- Rod and piston of a glue pump that must deliver on both strokes.
- Datum: the pump head's top face, at mid-stroke; up is positive. Stroke ±25 mm.
- Tube bore: 18 mm, from -103 to -37. A foot valve ends at -102.
- Above the tube, the head has a 20 mm chamber up to -28, then a 13.5 mm bore to the rod seal. The piston may rise into the chamber.
- Gland bore: 13.00 mm, from -18 to +15. Rod seal, 13 mm: from -23 to -18.
- Coupling above: seat at +44, M10 thread 15 mm deep, 17 mm across. It must clear the gland.
- Piston seal: 18 x 13.1 x 2.2 mm.
- A 7 mm check ball sits inside on a screwed-in seat with M10 x 1 thread, 10 mm long. It must lift at least 2 mm and not escape.
- Force up to 785 N; glue at 70 bar and 180 to 220 °C.
- 300 a year.

For equal delivery the rod should fill half the bore. At 12.96 mm it covers 132 of 254 mm², so the down stroke delivers 132 mm³ and the up stroke 123 mm³ per millimetre.

Rod and piston are one turned piece of 420 stainless. It is induction-hardened and ground where gland and seal run.

The piston is 17.7 mm across. It rides on its seal, and only the gland guides the rod. Its face stands at -71, and the rod's shoulder is 115 mm higher. At the bottom of the stroke the coupling then clears the gland by 4 mm.

A 9 mm cage, 16.5 mm deep, lets the ball lift about 2.8 mm. Glue leaves through a 5 mm cross hole, too small for the ball. That is the weakest section: about 48 mm², so 785 N gives 16 MPa.

CAD program (build123d, mm):

```python
"""Pump rod. Rod and piston in one; the rod has half the piston's area, so both strokes deliver.
z = 0 is the piston's lower face, 71 below the pump head's top at mid-stroke."""

import math
from typing import NamedTuple
from build123d import *

RIGHT = Vector(1, 0, 0)
UP = Vector(0, 0, 1)
LEFT = -RIGHT
PUMP_BORE = 18
ROD_D = 13
THREAD_L = 12
ROD_L = 115
PISTON_LAND = 12
PISTON_PLAY = 0.3
GUIDE_PLAY = 0.04
CAGE_DEPTH = 16.5
CAGE_PORT = 17
PISTON_GROOVE = (13.1, 2.2)
GROOVE_Z = 4
PISTON_BORE = 5
SEAT_L = 10
PITCH = {3: 0.5, 4: 0.7, 5: 0.8, 6: 1, 8: 1.25, 10: 1.5}


def facing(point, way):
    return Plane(point, z_dir=way).location


class Holes(NamedTuple):
    """Like holes: their mouths, the way into the metal, and their shape. A thread is drawn at its major diameter."""
    at: list
    way: Vector
    d: float
    depth: float
    through: bool = False
    pitch: float = 0
    reamed: bool = False
    flat: bool = False  # flat floor in place of the drill's point
    sink: tuple = None  # counterbore: diameter and depth
    cone: float = 0  # countersink or lead-in: diameter at the mouth
    taper: float = 45  # and half its angle

    @property
    def cone_depth(self):
        return (self.cone - self.d) / 2 / math.tan(math.radians(self.taper))

    @property
    def drill_d(self):
        return round(self.d - self.pitch + 0.001, 1) if self.pitch else round(self.d - (0.1 if self.d < 4.5 else 0.2 if self.d <= 13 else 0.5), 1) if self.reamed else self.d

    @property
    def drill_depth(self):
        return self.depth + (0 if self.through else 2 * self.pitch + self.reamed)


def hole(point, way, d, depth, **shape):
    return Holes([Vector(point)], way, d, depth, **shape)


def port(point, way, thread, depth, **shape):
    return hole(point, way, thread[0], depth, pitch=thread[1], **shape)


def drill(patterns):
    """Cuts the holes into the part that is being built."""
    for h in patterns:
        r, tip = h.d / 2, h.drill_d / 2
        mouth = [(h.sink[0] / 2, 0), (h.sink[0] / 2, h.sink[1]), (r, h.sink[1])] if h.sink else [(h.cone / 2, 0), (r, h.cone_depth)] if h.cone else [(r, 0)]
        floor = [(tip, h.depth), (tip, h.drill_depth)] if h.drill_depth > h.depth else []
        point = 0 if h.through or h.flat else tip / math.tan(math.radians(59))
        section = Face(Wire.make_polygon([(x, 0, z) for x, z in [(0, 0), *mouth, (r, h.depth), *floor, (0, h.drill_depth + point)]]))
        with Locations(*[facing(p, h.way) for p in h.at]):
            add(Solid.revolve(section, 360, Axis.Z), mode=Mode.SUBTRACT)


def turn(profile, mode=Mode.ADD):
    """Revolves a profile of (diameter, z) about Z."""
    points = [(0, profile[0][1])] * bool(profile[0][0]) + [(d / 2, z) for d, z in profile] + [(0, profile[-1][1])] * bool(profile[-1][0])
    revolve(Face(Wire.make_polygon([(r, 0, z) for r, z in points])), Axis.Z, mode=mode)


def thread_end(d, pitch, tip, shoulder):
    """The profile of a threaded end, from its chamfered tip over the relief to the shoulder."""
    way, root, relief = math.copysign(1, shoulder - tip), round(d - 1.4 * pitch, 1), 2 if pitch <= 1 else 2.5
    return [(root, tip), (d, tip + way * (d - root) / 2), (d, shoulder - way * relief), (root, shoulder - way * relief), (root, shoulder)]


FINE_10 = (10, 1)
PISTON_D, RUNNING_D = PUMP_BORE - PISTON_PLAY, ROD_D - GUIDE_PLAY
ROD_PROFILE = [(PUMP_BORE - 1.5, 0), (PISTON_D, 1), (PISTON_D, GROOVE_Z), (PISTON_GROOVE[0], GROOVE_Z), (PISTON_GROOVE[0], GROOVE_Z + PISTON_GROOVE[1]), (PISTON_D, GROOVE_Z + PISTON_GROOVE[1]),
               (PISTON_D, PISTON_LAND), (RUNNING_D, PISTON_LAND + 2.5), (RUNNING_D, ROD_L - 2), (ROD_D - 1.5, ROD_L), *thread_end(10, PITCH[10], ROD_L + THREAD_L, ROD_L)[::-1]]
ROD_HOLES = [port((0, 0, 0), UP, FINE_10, SEAT_L + 2), hole((0, 0, 0), UP, 9, CAGE_DEPTH), hole((ROD_D / 2, 0, CAGE_PORT), LEFT, PISTON_BORE, ROD_D, through=True)]

with BuildPart() as part:
    turn(ROD_PROFILE)
    turn([(0, ROD_L + THREAD_L - 3), (3.5, ROD_L + THREAD_L)], Mode.SUBTRACT)  # centre hole
    drill(ROD_HOLES)

result = part.part
```
